Seven of these bars make up a small motor's commutator, so we need 700,000 a year. Each passes current from a carbon brush into the winding.

Measure from the middle of the brush track. The finished track is 20 mm across, and the brushes need 4 mm either way. The bar may reach 15 mm forward, toward the winding, and 10 mm rearward. Neighbouring bars must stay apart, with air between them at the track.

A continuous 1.0 mm enamelled copper wire is looped round each bar's front end during winding and must then be joined to it for good, without solder, as the joint gets hot.

Glass-filled phenolic is moulded inside the ring of bars, onto an 8 mm bore, and is all that holds them. They spin at up to 30,000 rpm and must not lift. The track has to run true to the shaft after winding.

At 30,000 rpm the bar, at about 2.2 g, pulls outward with 0.0022 × 3,142² × 0.0095 = 206 N, so most of its shape is there to grip the resin. Two front anchors and one rear anchor slope inward at 45°. Two lips, pared from the inner face, run for 11.2 mm, under nearly all of the track, and a third crosses the foot of the hook.

It is blanked from 1.4 mm half-hard, silver-bearing copper strip and curved, with hook and anchors, in one stroke. Cold bends have an inside radius of 0.8 of the thickness.

The hook is 3.2 mm wide and stands open at 90° for winding. It is then closed red-hot, which burns off the enamel and fuses wire to bar; the 1.0 mm wire is flattened by a quarter.

The bar is formed to 20.3 mm and skimmed to 20 on the wound rotor, leaving 1.25 mm of copper, but 0.85 mm at the roots of the two lips, and 9.6 mm of clear track. Slits of 0.5 mm part the bars.

The model, in OpenSCAD:

```openscad
/*
Commutator bar. Its ends and its three lips dovetail into the body; the hook stands open for winding, and is then closed red-hot on the wire.

Drawn about z, the shaft's axis, with the bar on +x; the middle of the brush track is at z = 76.8, and the winding lies toward -z.
*/

$fn = 96;
eps = 0.01;

SLOTS = 7;
PITCH = 360 / SLOTS;
COMM_D = 20;
BAR_T = 1.4;
SLIT = 0.5;
BAR_Z = 69.3;
BAR_END = 81.6;
SKIM = 0.15;  // the brush track is turned down by so much on the finished rotor
TRACK_Z = 72;
BAR_R = COMM_D / 2 + SKIM;
HOOK_Z = 64.5;
HOOK_L = 10.2;
HOOK_W = 3.2;
HOOK_R = 0.48;
HOOK_SHUT = 188;
COLD_R = 0.8 * BAR_T;  // inside radius of what is bent cold
HOOK_OPEN = 90;
FRONT_ANCHOR_L = 2;
REAR_ANCHOR_L = 2.2;
ANCHOR_SLOPE = 45;
LANCE = 0.3;
// two lips, pared from the bar's inner face, hold it down under the brush track
LIP_Z = 69.8;
LIP_END = 81;
LIP_T = 0.4;
LIP_H = 1.5;
// degrees: between their roots; of a lip and of its groove's floor to the face
LIP_APART = 10;
LIP_RISE = 50;
PARE_SLOPE = 10;
HOOK_LIP_Z = 66.2;  // root of a third lip, pared across the hook's foot, which holds the hook down at speed
BODY_END = 86.9;

staked = true;
skimmed = true;
pared = true;

// Sector of the bar from z = start to bend_z, a bend (+ to the left, seen in (r, z)) and a straight leg.
module tab(start, bend_z, bend_r, angle, leg) {
    inner = BAR_R - BAR_T;
    outer = BAR_R;
    run = sign(bend_z - start);
    centre = BAR_R - BAR_T / 2 - sign(angle * run) * (bend_r + BAR_T / 2);
    steps = ceil($fn * abs(angle) / 360);

    // Point of the face that starts at radius r, after a turn and a straight length.
    function at(r, turn, along = 0) = [
        centre + (r - centre) * cos(turn) - run * along * sin(turn),
        bend_z + (r - centre) * sin(turn) + run * along * cos(turn)
    ];

    rotate(-PITCH / 2)
        rotate_extrude(angle = PITCH)
            polygon(concat(
                [[inner, start]],
                [for (i = [0 : steps]) at(inner, angle * i / steps)],
                [at(inner, angle, leg), at(outer, angle, leg)],
                [for (i = [steps : -1 : 0]) at(outer, angle * i / steps)],
                [[outer, start]]
            ));
}

// The hook, the front anchors that are lanced from its flanks, and the rear anchor, each as a full sector.
module hook() {
    bend_r = staked ? HOOK_R : COLD_R;
    fold = staked ? HOOK_SHUT : HOOK_OPEN;
    tab(BAR_END, HOOK_Z, bend_r, fold, HOOK_L - fold * PI / 180 * (bend_r + BAR_T / 2));
}

module front() {
    tab(BAR_END, BAR_Z, COLD_R, -ANCHOR_SLOPE, FRONT_ANCHOR_L);
}

module rear() {
    tab(BAR_Z, BAR_END, COLD_R, ANCHOR_SLOPE, REAR_ANCHOR_L);
}

// Three slabs at the roots of the lips, tilted by angle to the bar's inner face.
module lips(depth, angle, side_gap = 0) {
    root = BAR_R - BAR_T + LIP_T;

    // track lips
    for (m = [0, 1])
        mirror([0, m, 0])
            translate([0, 0, LIP_Z])
                rotate(LIP_APART / 2)
                    translate([root, 0, 0])
                        rotate(angle)
                            translate([-depth, 0, 0])
                                cube([depth, LIP_H, LIP_END - LIP_Z]);

    // hook lip
    translate([root, 0, HOOK_LIP_Z])
        rotate([90, 0, 0])
            linear_extrude(HOOK_W + 2 * side_gap, center = true)
                rotate(-angle)
                    translate([-depth, -LIP_H])
                        square([depth, LIP_H]);
}

// Staking flattens the wire by a quarter and fuses wire, hook and bar; the hook is drawn just gripping the wire while that is still round
module blank() {
    difference() {
        union() {
            front();
            rear();
        }
        linear_extrude(BAR_Z)
            square([2 * COMM_D, HOOK_W + 2 * LANCE], center = true);
    }
    intersection() {
        hook();
        linear_extrude(BODY_END)
            square([2 * COMM_D, HOOK_W], center = true);
    }
}

module bar() {
    difference() {
        union() {
            difference() {
                blank();
                for (side = [-PITCH / 2, PITCH / 2])
                    rotate(side)
                        linear_extrude(BODY_END)
                            square([2 * COMM_D, SLIT], center = true);
                if (pared)
                    lips(2 * LIP_T, PARE_SLOPE, eps);
            }
            if (pared)
                lips(LIP_T, LIP_RISE);
        }
        if (skimmed)
            translate([0, 0, TRACK_Z])
                linear_extrude(BODY_END - TRACK_Z)
                    difference() {
                        circle(COMM_D);
                        circle(COMM_D / 2);
                    }
    }
}

bar();
```
